- Each column of a davit tower is two 19 mm steel plates with 131.9 mm between them. They bulge forward to hold the foot of a ram, which pushes with up to 196 kN.
- The part ties the two plates together along the bulge's sloping edges, so that they cannot spread or buckle.
- Positions (distance inboard from the stowed vehicle's centreline, height above deck): upper edge from 800, 2600 to 1590, 3060; lower edge from 800, 2440 to 1590, 1500; ram pin at 900, 2520.
- Everything nearer than 1,050 mm stays open for the ram.
- One on each edge, two columns per davit: 16 a year.
- Salt spray, painted.

A flat rectangle does this job on both edges, so one piece serves all four places. It is laser-cut from 12.7 mm S355, the same weldable steel as the column.

The width is the full 131.9 mm between the plates, so each long edge meets a plate and is welded there. The length is 560 mm. The upper edge is 914 mm long, and centred at 1,320 the plate starts at about 1,075, clear of the ram's opening. On the lower edge the same length covers just under half of 1,228 mm.

Set parallel to the edge and about 22 mm inside it, the plate leaves a ledge on each side for an outer fillet weld. It needs no holes or bends.

CAD program (build123d, mm):

```python
"""Belly plate, drawn flat about its own middle: x runs across the column, y along the sloping edge."""

import math
from functools import cache
from build123d import *

T13 = 12.7
T19 = 19.05
COLUMN_W = 170
COLUMN_T = T19
COLUMN_IN = COLUMN_W - 2 * COLUMN_T
BELLY_LENGTH = 560


def polar(r, angle, centre=(0, 0)):
    return centre[0] + r * math.cos(math.radians(angle)), centre[1] + r * math.sin(math.radians(angle))


def heading(a, b):
    return math.degrees(math.atan2(b[1] - a[1], b[0] - a[0]))


def rect(w, h, r=0, centre=(0, 0)):
    return [(centre[0] + u * w / 2, centre[1] + v * h / 2, r) for u, v in ((-1, -1), (1, -1), (1, 1), (-1, 1))]


def turn_at(a, b, c):
    return (heading(b, c) - heading(a, b) + 180) % 360 - 180


def corner(a, b, c):
    """Start, middle and end of the arc that rounds the corner b = (u, v, radius)."""
    turn, r = turn_at(a, b, c), b[2] if len(b) > 2 else 0
    back = r * math.tan(math.radians(abs(turn) / 2))
    inward = heading(a, b) + turn / 2 + math.copysign(90, turn)
    return polar(-back, heading(a, b), b), polar(math.hypot(r, back) - r, inward, b), polar(back, heading(b, c), b)


def edges_of(points, closed=False):
    """Lines through points (u, v), with an arc at each (u, v, radius)."""
    n = len(points)
    arcs = [corner(points[k - 1], p, points[(k + 1) % n]) if closed or 0 < k < n - 1 else (p[:2],) * 3 for k, p in enumerate(points)]
    edges = []
    for k, arc in enumerate(arcs):
        if math.dist(arc[0], arc[2]) > 1e-4:
            edges.append(Edge.make_three_point_arc(*arc))
        if (closed or k < n - 1) and math.dist(arc[2], arcs[(k + 1) % n][0]) > 1e-4:
            edges.append(Edge.make_line(arc[2], arcs[(k + 1) % n][0]))
    return edges


def pierced(rim, plane, holes, windows):
    inner = [Wire.make_circle(d / 2, Plane((u, v, 0))) for u, v, d in holes] + [Wire(edges_of(w, True)) for w in windows]
    face = Face(rim, inner)
    return (face if face.normal_at().Z > 0 else -face).moved(plane.location)


def outline(points, plane=Plane.XY, holes=(), windows=()):
    """A sketch with round holes (u, v, diameter) and windows."""
    return pierced(Wire(edges_of(points, True)), plane, holes, windows)


def slab(face, t, mode=Mode.ADD):
    """Extrudes a sketch evenly to both sides."""
    extrude(face.moved(Location(face.normal_at() * -t / 2)), t, mode=mode)


@cache
def make_belly_plate():
    with BuildPart() as p:
        slab(outline(rect(COLUMN_IN, BELLY_LENGTH)), T13)
    return p.part


result = make_belly_plate()
```
